- Palm of a child's toy grabber hand. It joins five string-pulled digits to a forearm board.
- Datum: x from the elbow along the forearm's centre line, y toward the thumb.
- Forearm board: 86 wide, glued on the back, ends at x = 383.
- Two strap feet are glued to that board's palm side, in this part's layer: y = ±27 to ±39.7, ending at x = 309.5. Keep 0.8 mm clear.
- Hinge lines (midpoint; digit's angle; turn from square; width): thumb (389, 68), 48°, 28°, 40; index (412.5, 48.5), 11°, -10°, 28; middle (413, 17.5), 0°, 2°, 33; ring (414, -17), -7°, 5°, 34; little (410, -51.5), -16°, 5°, 34.
- Hinge tape bends freely over 8 mm centred on each line, then sticks 9 mm onto the back.
- Thumb twine, 1.5 thick, crosses to the back at (373, 54.5).
- Finger guides reach 87.5 behind their hinges.
- Each twine pulls 5 N. Dry rooms. 2,000 a year.

Five hinge lines at five angles have to sit right relative to each other, so I cut them all with one steel-rule die from 0.8 mm card. At 2,000 a year the die is well used.

The edge stops 4 mm behind each hinge line, which leaves the tape its half of the 8 mm bend. From the wrist the outline flares out to the ends of the little finger's and thumb's hinges.

The guides begin near x = 325, but I carry the wrist back to x = 284. That gives 99 mm of overlap under the forearm board to take the 25 N of five pulls.

The strap's feet lie in the same layer, so the wrist is cut away round them to x = 311, with at least 0.8 mm of play. On the thumb side this is a slot with a 5.5 mm strip outside it; on the other side the corner is simply open.

The thumb's hole is 6 mm, four times the twine, so the twine can slant through to the back.

CAD program (CadQuery, mm):

```python
"""Palm. Wrist and palm, out to the five knuckle grooves, with the hole for the thumb's tendon."""

import math
import cadquery as cq

CARD = 0.8


class Hoop:
    def __init__(self, x, width, foot_span, foot_length):
        self.x = x
        self.width = width
        self.foot_span = foot_span  # across its two feet, on the forearm
        self.foot_length = foot_length  # along the forearm


STRAP = Hoop(227, 29, 78, 136)  # its long feet spread the tendons' pull and rib the forearm board into the wrist
TAB = 12  # a foot's width, folded inward
WRIST_X, WRIST_Y = 284, 46
FOOT_PLAY = 1.5  # round the hand strap's feet, which reach into the wrist's slot and open corner under the forearm board; on the outside their folds take up 0.7 of it
FLARE_HIGH_X = 313
FLARE_LOW = (318, -41)
THUMB_HOLE, THUMB_HOLE_D = (373, 54.5), 6
GROOVE = 8  # a full fold strains the tape 1.8 %, and a finger's crease pushes back with 11 N mm a radian
RUN_OUT = 2.5  # of a groove, past the edges of its digit


class Digit:
    def __init__(self, root, angle, width, skews):
        self.root = root  # middle of the knuckle crease
        self.angle = angle  # from x
        self.width = width
        self.skews = skews  # of its creases, from square


DIGITS = {
    "Thumb": Digit((389, 68), 48, 40, (28, 2)),
    "Index": Digit((412.5, 48.5), 11, 28, (-10, -6, -5)),
    "Middle": Digit((413, 17.5), 0, 33, (2, 2, 2)),
    "Ring": Digit((414, -17), -7, 34, (5, 4, 4)),
    "Little": Digit((410, -51.5), -16, 34, (5, 3, 3)),
}


def cos(degrees):
    return math.cos(math.radians(degrees))


def tan(degrees):
    return math.tan(math.radians(degrees))


def knuckle_frame(digit):
    """On the palm's face in the middle of the knuckle crease, x along the digit."""
    return cq.Location((*digit.root, 0), (0, 0, 1), digit.angle)


def crease_ends(digit, k, past=0):
    """Where a line, so far past crease k, meets the digit's edges: little-finger side first, from the middle of the crease."""
    half, skew = digit.width / 2, digit.skews[k]
    return [(past / cos(skew) - y * tan(skew), y) for y in (-half, half)]


def hand_corners(round_digit):
    """The hand's outline from the wrist and back, with the corners that round_digit gives in each digit's frame."""
    thumb = DIGITS["Thumb"]
    corners = [knuckle_frame(digit) * cq.Location((x, y, 0)) for digit in reversed(list(DIGITS.values())) for x, y in round_digit(digit)]
    corners.append(knuckle_frame(thumb) * cq.Location((*crease_ends(thumb, 0, -GROOVE / 2)[1], 0)))
    toe = STRAP.x + (STRAP.width + STRAP.foot_length) / 2 + FOOT_PLAY
    inner, outer = STRAP.foot_span / 2 - TAB - FOOT_PLAY, STRAP.foot_span / 2 + FOOT_PLAY
    wrist = [(WRIST_X, WRIST_Y), (WRIST_X, outer), (toe, outer), (toe, inner), (WRIST_X, inner), (WRIST_X, -inner)]
    return [(toe, -inner), FLARE_LOW, *[at.toTuple()[0][:2] for at in corners], (FLARE_HIGH_X, WRIST_Y), *wrist]


def groove_length(digit, k):
    """A groove runs out past both edges of its digit."""
    return digit.width / cos(digit.skews[k]) + 2 * RUN_OUT


thickness = CARD

palm = cq.Workplane("XY").polyline(hand_corners(lambda digit: crease_ends(digit, 0))).close().extrude(thickness)
for digit in DIGITS.values():
    crease = knuckle_frame(digit) * cq.Location((0, 0, 0), (0, 0, 1), digit.skews[0])
    palm = palm.cut(cq.Workplane(cq.Plane(crease)).rect(GROOVE, groove_length(digit, 0)).extrude(thickness))
palm = palm.cut(cq.Workplane("XY").center(*THUMB_HOLE).circle(THUMB_HOLE_D / 2).extrude(thickness))

result = palm
```
